The cap joins a drone motor's shaft to its magnet ring and carries the propeller. Heights are in mm from the motor's foot.

Shaft: 5.025 diameter, with a 6.5 collar whose top is at 16.6. The propeller sits at 20.5, on a face of up to 14 diameter. Ring: steel, 34 outside, 32 bore, top face at 15.5. Inside it stand fourteen magnets, evenly spaced, each 5.7 wide, with their tops at 13.6 and their inner faces at radius 14.25. They need something to space them while their glue sets. The coils below reach height 15.1, out to radius 12.4, and depend on air drawn through the motor.

It turns at up to 28,900 rpm at 22.2 V, passes 0.38 N m at most, and has to run true. 12,000 a year.

Running true comes first, so spigot and shaft bore are turned in one chucking from 7075-T6 bar. The 5.00 bore is pressed on the 5.025 shaft down to its collar, and the 32.04 spigot into the 32 ring.

The spigot reaches down to 12.1, and its last 1.6 mm is milled into fourteen fingers with 5.8 gaps. They overlap the magnets by 1.5 and space them with 0.1 of play.

Six windows, from radius 7 to 14.5, let air through to the copper and leave spokes 2 wide. At peak torque each spoke takes 0.38 / 0.0145 / 6 = 4.4 N at the rim. As a 7.5 long cantilever, 2.2 deep at its root, it sees about 22 MPa, which is little for this alloy.

The underside slopes from 16.6 at the hub to 15.5 at the rim, and clears the coils by about 0.8. A 12 mm hub rises to the propeller's seat.

The model, in CadQuery:

```python
"""Bell cap."""

from math import asin, cos, radians, sin
import cadquery as cq

M5 = 5
BEARING_BORE = 4
TUBE_TOP = 13.8
BELL_D = 34
RING_BORE = 32
Z_RING = 5
RING_H = 10.5
MAGNETS = 14
MAGNET_W = 5.7
Z_CAP, Z_SEAT, SPIGOT_H, SPIGOT_BORE = Z_RING + RING_H, 20.5, 3.4, 29.6
FINGER_H, FINGER_GAP = 1.6, MAGNET_W + 0.1  # the spigot ends in fingers, which space the magnets
PRESS = 0.04
CAP_RIM_H, CAP_RIM_R, CAP_HUB_D, CAP_CONE_TOP, CAP_FLOOR_D = 1.6, 1.2, 12, 19, 16
SPOKES, SPOKE_W, WINDOW_IN, WINDOW_OUT, WINDOW_R = 6, 2, 7, 14.5, 1.3
COLLAR_H = 1.4
RACE_SHIM = (BEARING_BORE, 8, 0.2)
O_RING_FITTED = 1.2
Z_O_RING = TUBE_TOP + RACE_SHIM[2]
Z_JOURNAL_TOP = Z_O_RING + O_RING_FITTED
Z_COLLAR = Z_JOURNAL_TOP + COLLAR_H
LEAD_IN = 0.3


def cap_top():
    r, rim = BELL_D / 2, Z_CAP + CAP_RIM_H
    return [(r, Z_CAP), (r, rim - 1), (r - 0.4, rim - 0.35), (r - CAP_RIM_R, rim), (CAP_HUB_D / 2, CAP_CONE_TOP), (CAP_HUB_D / 2, Z_SEAT - LEAD_IN), (CAP_HUB_D / 2 - LEAD_IN, Z_SEAT)]


def cap_underside():
    r, low = (RING_BORE + PRESS) / 2, Z_CAP - SPIGOT_H
    hollow = [(CAP_FLOOR_D / 2, Z_COLLAR), (SPIGOT_BORE / 2, Z_CAP), (SPIGOT_BORE / 2, low)]
    return [*hollow, (r - 0.2, low), (r, low + 0.2), (r, Z_CAP)]


def cap_window():
    half = radians(180 / SPOKES)
    a_in = half - asin(SPOKE_W / 2 / WINDOW_IN)
    a_out = half - asin(SPOKE_W / 2 / WINDOW_OUT)
    x_in, y_in = WINDOW_IN * cos(a_in), WINDOW_IN * sin(a_in)
    x_out, y_out = WINDOW_OUT * cos(a_out), WINDOW_OUT * sin(a_out)
    return (
        cq.Workplane("XY")
        .moveTo(x_in, -y_in)
        .threePointArc((WINDOW_IN, 0), (x_in, y_in))
        .lineTo(x_out, y_out)
        .threePointArc((WINDOW_OUT, 0), (x_out, -y_out))
        .close()
        .extrude(Z_SEAT)
        .edges("|Z")
        .fillet(WINDOW_R)
    )


cap = (
    cq.Workplane("XZ")
    .polyline([*cap_top(), (M5 / 2, Z_SEAT), (M5 / 2, Z_COLLAR + LEAD_IN), (M5 / 2 + LEAD_IN, Z_COLLAR), *cap_underside()])
    .close()
    .revolve(360, (0, 0, 0), (0, 1, 0))
)

window = cap_window()
for i in range(SPOKES):
    cap = cap.cut(window.rotate((0, 0, 0), (0, 0, 1), i * 360 / SPOKES))

gaps = (
    cq.Workplane("XY", origin=(0, 0, Z_CAP - SPIGOT_H))
    .polarArray(RING_BORE / 2, 0, 360, MAGNETS)
    .rect(4, FINGER_GAP)
    .extrude(FINGER_H)
)
cap = cap.cut(gaps)

result = cap
```
